Vessel of an ornamental brass teapot, with its spout. Datum: centre of the underside, z up, spout toward −x.

- **Lid:** 80 mm across, rests on a flat rim at z = 66 mm. Its 70.4 mm ring reaches 6 mm down into the mouth.
- **Handle:** swings on an axis along x at z = 60 mm. Its two eyes have 4.6 mm holes and lie 46.1 to 49.5 mm from the centre, with tips 11 mm below the axis. It arrives with the eyes opened to 52 mm and is then closed.
- **Load:** 45 N upward, at worst all on one eye.
- **Holds** at least 0.4 l, and fills to 10 mm below the rim without running out.
- **Room:** 85 mm from the centre toward the spout, 70 mm elsewhere.
- **Weight:** 0.6 to 0.9 kg.
- **Look:** aged brass, two horses in low relief on one side.
- Cold water only, not for drinks. 1,500 a year.

Capacity under a small lid calls for a flared body: 127 mm at the base, 80 mm at the rim, about 0.46 l. I cast it in CC754S brass by lost wax round a soluble core, which gives spout, relief and pivots in one piece, with no joint to leak. The 2.5 mm wall sets the weight.

The spout's lip is level with the rim, so the pot fills to the top. Its bore is about 7.4 mm at the narrowest, so the core clears out.

The neck thickens to a 4.5 mm rim, which is milled flat for the lid. The mouth is 71 mm, giving the ring 0.6 mm of play.

The studs have 4.2 mm journals that end 51.8 mm from the centre, just inside the opened eyes. Shoulders of 5.5 mm at 45.6 mm stop the closed handle from sliding. With the whole load at an eye's outer edge, the journal sees 45 × 4.4 / 7.27 = 27 MPa, well under the roughly 90 MPa I expect at yield.

CAD program (FreeCAD, mm):

```python
"""Body. Wall, floor, spout and studs in one casting; the lip lies level with the rim."""

import math

import FreeCAD as App
import Part
from FreeCAD import Vector

HEIGHT = 66  # of the rim, where the lid rests
RIM_R, MOUTH_R, BASE_R = 40, 35.5, 63.5
NECK_LEAN, SKIRT_LEAN = 8, 31  # of the hollow-sided wall, from upright
RIM_ROUND, MOUTH_CHAMFER = 0.6, 0.4
HEEL_R = 5  # round between wall and base
WALL = 2.5  # wall and floor
MOUTH_DEPTH, NECK_TAPER = 5, 35  # inside, the thick neck runs out into the wall
SPOUT = [(-44, 26, 78, 28, 23), (-52, 29.5, 55, 25, 20), (-57, 37, 25, 19.5, 15), (-60, 46, 13, 13.5, 9.5),
         (-62.5, 56, 19, 11, 7.6), (-68, 64.5, 43, 10.2, 7.4), (-76, 71.5, 52, 10.2, 7.4)]
SPOUT_BLEND, LIP_ROUND = 3, 0.4
HORSE = [(15, 15.5), (15.5, 17), (13, 21), (12.5, 23), (11, 21.5), (8, 20.5), (5, 17.5), (3, 15.5), (-2, 14.5),
         (-7, 15.5), (-10, 14.5), (-13, 15.5), (-16.5, 11), (-13, 13), (-11, 12.5), (-11, 9.5), (-13, 7), (-15.5, 2),
         (-13.5, 1), (-11, 5.5), (-7.5, 8), (-7, 5), (-5, 0), (-2.5, 0), (-4.5, 5), (-3.5, 8), (3, 7.5), (4, 4),
         (3, 0), (5.5, 0), (6, 4), (6.5, 8), (10, 7.5), (9.5, 4), (11.5, 3.5), (12.5, 9), (8.5, 11), (9, 14),
         (10.5, 17), (13.5, 15)]
HORSE_X, HORSE_Z, RELIEF, RELIEF_ROUND = 18, 32, 0.8, 0.5
EYE_X = 47.8
EYE_T = 3.4
STUD_Z, STUD_END = HEIGHT - 6, 51.8
JOURNAL_D, STUD_ROUND = 4.2, 0.8
STUD_D = 5.5  # the spout bars peening, so shoulders between the eyes keep the stiff bail on in place of heads
END_PLAY = 0.5  # at each shoulder; lets the leg be pressed past its place and spring back
SHOULDER_X = EYE_X - EYE_T / 2 - END_PLAY

AXIS = Vector(0, 0, 1)


def section(r, z):
    """A point of the half section, which lies at -y so that the seams keep clear of spout, studs and relief."""
    return Vector(0, -r, z)


def edges_within(shape, low, high):
    """The edges that lie wholly in the box between two corners."""
    box = App.BoundBox(*low, *high)
    return [edge for edge in shape.Edges if box.isInside(edge.BoundBox)]


def flare(inset):
    """The bell shape of the body, so far inside its outer face."""
    heel_x = BASE_R - HEEL_R

    def on_heel(degrees):
        angle = math.radians(degrees)
        return section(heel_x + (HEEL_R - inset) * math.cos(angle), HEEL_R + (HEEL_R - inset) * math.sin(angle))

    skirt = on_heel(SKIRT_LEAN)
    neck = section(RIM_R - inset, HEIGHT)
    tangents = [section(-math.sin(math.radians(lean)), math.cos(math.radians(lean))) for lean in (SKIRT_LEAN, NECK_LEAN)]
    side = Part.BSplineCurve()
    side.interpolate(Points=[skirt, neck], InitialTangent=tangents[0], FinalTangent=tangents[1])
    heel_start = section(heel_x, inset)
    inner = Part.makePolygon([neck, section(0, HEIGHT), section(0, inset), heel_start])
    heel = Part.Arc(heel_start, on_heel((SKIRT_LEAN - 90) / 2), skirt)
    profile = Part.Wire([side.toShape()] + inner.Edges + [heel.toShape()])
    return Part.Face(profile).revolve(Vector(0, 0, 0), AXIS, 360)


def spout(bore):
    """The swan neck of the spout, or its bore."""
    sections = []
    for x, z, lean, outer_d, bore_d in SPOUT:
        ring = Part.Wire([Part.makeCircle((bore_d if bore else outer_d) / 2)])
        ring.Placement = App.Placement(Vector(x, 0, z), App.Rotation(Vector(0, 1, 0), -lean))
        sections.append(ring)
    return Part.makeLoft(sections, True, False, False, 8)


def stud_bar(diameter, end):
    """A round bar across the body, reaching as far to either side."""
    return Part.makeCylinder(diameter / 2, 2 * end, Vector(-end, 0, STUD_Z), Vector(1, 0, 0))


def outside():
    """The body as a solid, with spout, studs and relief."""
    outline = [Vector(x - HORSE_X, 0, z + HORSE_Z) for x, z in HORSE]
    horse = Part.Face(Part.makePolygon(outline + outline[:1])).extrude(Vector(0, BASE_R, 0))
    horse = horse.common(flare(-RELIEF))
    front = [face for face in horse.Faces if not isinstance(face.Surface, Part.Plane)]
    horse = horse.makeFillet(RELIEF_ROUND, [edge for face in front for edge in face.Edges])
    horses = [horse, horse.mirror(Vector(0, 0, 0), Vector(1, 0, 0))]

    above = Part.makeBox(4 * BASE_R, 4 * BASE_R, HEIGHT, Vector(-2 * BASE_R, -2 * BASE_R, HEIGHT))
    beak = spout(bore=False).cut(above)
    lip = max(beak.Faces, key=lambda face: face.CenterOfMass.z)
    beak = beak.makeFillet(LIP_ROUND, lip.Edges)

    journals = stud_bar(JOURNAL_D, STUD_END)
    ends = [edge for edge in journals.Edges if edge.BoundBox.XLength < 0.1]
    journals = journals.makeFillet(STUD_ROUND, ends)
    studs = stud_bar(STUD_D, SHOULDER_X).fuse(journals)

    body = flare(0)
    rim = [edge for edge in body.Edges if edge.BoundBox.ZMin > HEIGHT - 0.1]
    body = body.makeFillet(RIM_ROUND, rim)
    # where the spout, then the studs, leave the wall
    body = body.fuse(beak)
    spout_root = edges_within(body, (-BASE_R, -30, HEEL_R), (-20, 30, HEIGHT - 6))
    body = body.makeFillet(SPOUT_BLEND, spout_root)
    body = body.fuse(studs)
    stud_roots = edges_within(
        body, (1 - SHOULDER_X, -STUD_D, STUD_Z - 4), (SHOULDER_X - 1, STUD_D, STUD_Z + 4)
    )
    body = body.makeFillet(STUD_ROUND, stud_roots)
    return body.fuse(horses)


def room():
    """The hollow of body and spout."""
    taper = math.radians(NECK_TAPER - 90)
    mouth_foot = section(MOUTH_R, HEIGHT - MOUTH_DEPTH)
    corners = [
        section(BASE_R, HEIGHT),
        section(MOUTH_R, HEIGHT),
        mouth_foot,
        mouth_foot + section(HEIGHT / 2 * math.cos(taper), HEIGHT / 2 * math.sin(taper)),
    ]
    neck = Part.Face(Part.makePolygon(corners + corners[:1])).revolve(Vector(0, 0, 0), AXIS, 360)
    return flare(WALL).cut(neck).fuse(spout(bore=True))  # one plain port


result = outside().cut(room())
mouth_edge = edges_within(
    result, (-MOUTH_R - 1, -MOUTH_R - 1, HEIGHT - 1), (MOUTH_R + 1, MOUTH_R + 1, HEIGHT + 1)
)
result = result.makeChamfer(MOUTH_CHAMFER, mouth_edge)
Part.show(result)
```
